Where a model aeroplane's hollow fin rises from its tail boom, the foam skin is only 3.2 mm thick. A part on the left flank has to reinforce that corner.

- Surface to follow, as distance from the centre plane / height above the floor: 21/116, 24/132, 16/137, 11/140, 8/146, 6.5/152, 6/161 mm. It changes little over the part's length.
- The tailplane's underside lies at height 167.25 and closes the top.
- Load: 2 N sideways on the rudder, about 80 mm above the fin's root, where the fin is 16 mm thick. A matching part on the right shares it.
- White foam beneath; outdoors, in sun.
- Every gram here costs about two in the nose.
- 20,000 a year.

The side load bends the fin's root by 2 × 80 = 160 N mm. Over 16 mm of thickness that is 10 N of pull in one flank, which is little for a plastic but worth spreading over thin foam.

I use a strap, injection moulded in PA6, 14 mm wide and 0.7 mm thick. The PA6 is a black grade, filled with carbon black, because plain PA6 turns brittle in the sun. If it took all of the pull it would see 10 / 9.8 = 1 MPa on the straight run up the fin. Round the corner it would fail: the pull stands 24 - 8 = 16 mm inboard of the boom's side, and 10 × 16 = 160 N mm on a section modulus of 14 × 0.7² / 6 = 1.14 mm³ is 140 MPa, where moist PA6 yields at about 45 MPa. So the strap only stiffens the foam, which has to carry most of this bending along the whole root of the fin, and the glue has to hold the strap down in the corner. Thickness follows from moulding and weight; whether foam and strap together bear the load is still open, and a glued tail must be pulled sideways with 2 N at the rudder before the mould is cut. The strap starts on the boom's side at height 116, passes over the widest point and the shoulder, and climbs the fin to 0.1 mm under the tailplane. Running round the shoulder gives glue area on both boom and fin. The inside follows the skin 0.03 mm away, which leaves a film of glue.

The part in CadQuery (millimetres):

```python
"""Left tail bracket."""

import math
import cadquery as cq

POD = [
    (5, 133, 1.5, 2.5, 135, 1, 2.2, 136.4, 1.6, 137.5, 0.4),
    (5.5, 125, 6, 10, 134, 4, 9, 140, 7, 145, 2),
    (12, 115, 12, 21, 132, 8, 19, 147, 14, 157, 3),
    (28, 105, 19, 32, 128, 12, 29, 153, 22, 172, 5),
    (54, 95, 26, 41, 123, 14, 37, 158, 29, 189, 7),
    (90, 88, 30, 47, 117, 14, 43, 158, 36, 208, 8),
    (135, 83, 32, 50, 114, 12, 46, 153, 42, 227, 9),
    (180, 81, 32, 51, 114, 9, 46, 146, 45, 239, 8),
    (225, 81, 31, 51, 116, 6, 43, 141, 43, 241, 5),
    (270, 84, 28, 49, 120, 4, 35, 140, 36, 241, 4),
    (310, 88, 24, 46, 123, 3, 26, 142, 27, 241, 4),
    (340, 92, 21, 42, 125, 3, 18, 144, 19, 241, 4),
    (358, 95, 19.5, 39, 126.5, 3, 13, 145, 13, 241, 4),
    (364, 96, 19, 38, 127, 3, 12, 145, 11, 236, 4),
    (367, 96.5, 18.75, 37.5, 127.25, 3, 12, 145, 10, 195, 4),
    (370, 97, 18.5, 37, 127.5, 3, 12, 145, 9, 158, 3),
    (376, 98, 18, 36, 128, 3, 12, 145, 8, 151, 1.5),
    (394, 101, 16.5, 33, 129.5, 3, 13, 144, 8, 148, 1),
    (440, 105, 13, 26, 131, 3, 14, 142, 8, 146, 1),
    (510, 106, 12, 23, 131, 3, 14, 141, 8, 145, 1),
    (580, 106, 12, 22, 131, 3, 14, 141, 8, 145, 1),
    (650, 103, 12, 23, 130, 3, 14, 140, 8, 144, 1),
    (710, 99, 12, 27, 129, 3, 15, 138, 8, 142, 1),
    (755, 95, 10, 26, 128, 3, 15, 136, 8, 139, 1),
    (776, 93, 8, 21, 128, 3, 13, 134, 7, 136, 1),
    (784, 100, 8, 18, 128, 2, 12, 133, 7, 135, 1),
    (800, 125, 8, 12, 128, 1, 9, 131, 6, 132, 0.5),
]
GLUE_GAP = 0.1
FILM_GAP = 0.03
BRACKET_X, BRACKET_W, BRACKET_FOOT, BAND_T = 714, 14, 116, 0.7  # straps from the boom up to the tailplane
FIN_T, FIN_FOOT, FIN_SWEEP, FIN_NOSE, RUDDER_X = 12, (652, 146), 14, 22, 745
RUDDER_T, FIN_TAPER_X = 8, 726  # the fin tapers to a thin rudder, to keep the tail light
FIN_FLARE = [(132, 22, 14), (140, 11, 11), (146, 4, 8), (152, 1, 6.5), (161, 0, 6)]  # z, nose drawn forward, half thickness
FIN_CAP = [(310, 0, 6), (313, 0.8, 5.3), (315, 2.5, 3.8), (316, 5, 1.8)]
TAIL_Z = 170
TAIL_T = 5.5
HINGE_GAP = 0.6


def tan(degrees):
    return math.tan(math.radians(degrees))


FIN_WEDGE = math.degrees(math.atan((FIN_T - RUDDER_T) / 2 / (RUDDER_X - FIN_TAPER_X)))


def lining(line, normal, away_from, t, steps=48):
    """The section of a thin strap that is glued along a line; both lie in a plane with this normal."""
    places = [(line.positionAt(k / steps), line.tangentAt(k / steps).cross(normal)) for k in range(steps + 1)]
    middle, out = places[steps // 2]
    hand = math.copysign(1, out.dot(middle - away_from))
    near, far = ([at + out * (hand * d) for at, out in places] for d in (FILM_GAP, FILM_GAP + t))
    return cq.Wire.assembleEdges([
        cq.Edge.makeSpline(near),
        cq.Edge.makeLine(near[-1], far[-1]),
        cq.Edge.makeSpline(far),
        cq.Edge.makeLine(far[0], near[0]),
    ])


def faired(rows, per=2):
    """Rows on the cubic spline that the given rows steer."""
    rows = [[2 * a - b for a, b in zip(rows[0], rows[1])], *rows, [2 * a - b for a, b in zip(rows[-1], rows[-2])]]
    shares = [((1 - t) ** 3, 3 * t**3 - 6 * t * t + 4, -3 * t**3 + 3 * t * t + 3 * t + 1, t**3) for t in (k / per for k in range(per))]
    return [[sum(w * v for w, v in zip(share, column)) / 6 for column in zip(*rows[k:k + 4])] for k in range(len(rows) - 3) for share in shares] + [rows[-2]]


def pod_frame(x, keel, bilge, chine, chine_z, chine_round, shoulder, shoulder_z, eave, top, crown):
    """The points that steer a half section, from the keel to the top."""
    eave_z = top - crown
    return [cq.Vector(x, y, z) for y, z in [(0, keel), (bilge, keel), (chine, chine_z - chine_round), (chine, chine_z + chine_round), (shoulder, shoulder_z),
            ((3 * shoulder + eave) / 4, (3 * shoulder_z + eave_z) / 4), (eave, eave_z), (eave * 0.75, top), (0, top)]]


def steered(p):
    """The cubic B-spline with these nine poles, drawn through its knots."""
    through = [
        p[0],
        (p[1] * 3 + p[2] * 7 + p[3] * 2) * (1 / 12),
        *((a + b * 4 + c) * (1 / 6) for a, b, c in zip(p[2:5], p[3:6], p[4:7])),
        (p[5] * 2 + p[6] * 7 + p[7] * 3) * (1 / 12),
        p[8],
    ]
    ends = [(p[1] - p[0]) * 3, (p[8] - p[7]) * 3]
    return cq.Edge.makeSpline(through, tangents=ends, parameters=[0.0, 1.0, 2.0, 3.0, 4.0, 5.0, 6.0], scale=False)


def pod_loft(frames):
    return cq.Solid.makeLoft([cq.Wire.assembleEdges([steered(points), cq.Edge.makeLine(points[-1], points[0])]) for points in frames])


def pod():
    """The right half of pod, pylon and boom."""
    return pod_loft([pod_frame(*row) for row in faired(POD, 3)])


def fin_nose(z):
    return FIN_FOOT[0] + (z - FIN_FOOT[1]) * tan(FIN_SWEEP)


def fin():
    """The right half of the fin, with its flare into the boom and its rounded top."""
    def section(z, shift, half):
        x, end = fin_nose(z) + shift, RUDDER_X - HINGE_GAP
        corners = [cq.Vector(*c) for c in [(x + FIN_NOSE, half, z), (FIN_TAPER_X, half, z),
                   (end, half * (1 - (end - FIN_TAPER_X) * tan(FIN_WEDGE) * 2 / FIN_T), z), (end, 0, z), (x, 0, z)]]
        nose = [corners[-1], cq.Vector(x, half * 0.75, z), cq.Vector(x + FIN_NOSE * 0.4, half, z), corners[0]]
        return cq.Wire.assembleEdges([cq.Edge.makeBezier(nose), *(cq.Edge.makeLine(a, b) for a, b in zip(corners, corners[1:]))])
    flare, cap = [section(z, -forward, half) for z, forward, half in FIN_FLARE], [section(*row) for row in FIN_CAP]
    return cq.Solid.makeLoft(flare).fuse(cq.Solid.makeLoft([flare[-1], cap[0]], True), cq.Solid.makeLoft(cap))


def band(body, stations, z0, z1):
    """A thin strap that lies on the right side of body, between two stations along x."""
    sections = []
    for x in stations:
        corners = [cq.Vector(x, y, z) for y, z in [(-1, z0), (56, z0), (56, z1), (-1, z1)]]
        window = cq.Face.makeFromWires(cq.Wire.makePolygon(corners, close=True))
        cut = window.intersect(body).Faces()[0]
        skin = cq.Wire.assembleEdges([
            edge for edge in cut.Edges()
            if edge.Center().y > 1 and abs(edge.endPoint().z - edge.startPoint().z) > 0.01
        ])
        sections.append(lining(skin, cq.Vector(1, 0, 0), cut.Center(), BAND_T))
    return cq.Solid.makeLoft(sections, True)


def make_right_tail_bracket():
    stations = [BRACKET_X + side * BRACKET_W / 2 for side in (-1, 1)]
    return band(pod().fuse(fin()), stations, BRACKET_FOOT, TAIL_Z - TAIL_T / 2 - GLUE_GAP)


part = make_right_tail_bracket()

result = cq.Workplane(obj=part).mirror("XZ")
```
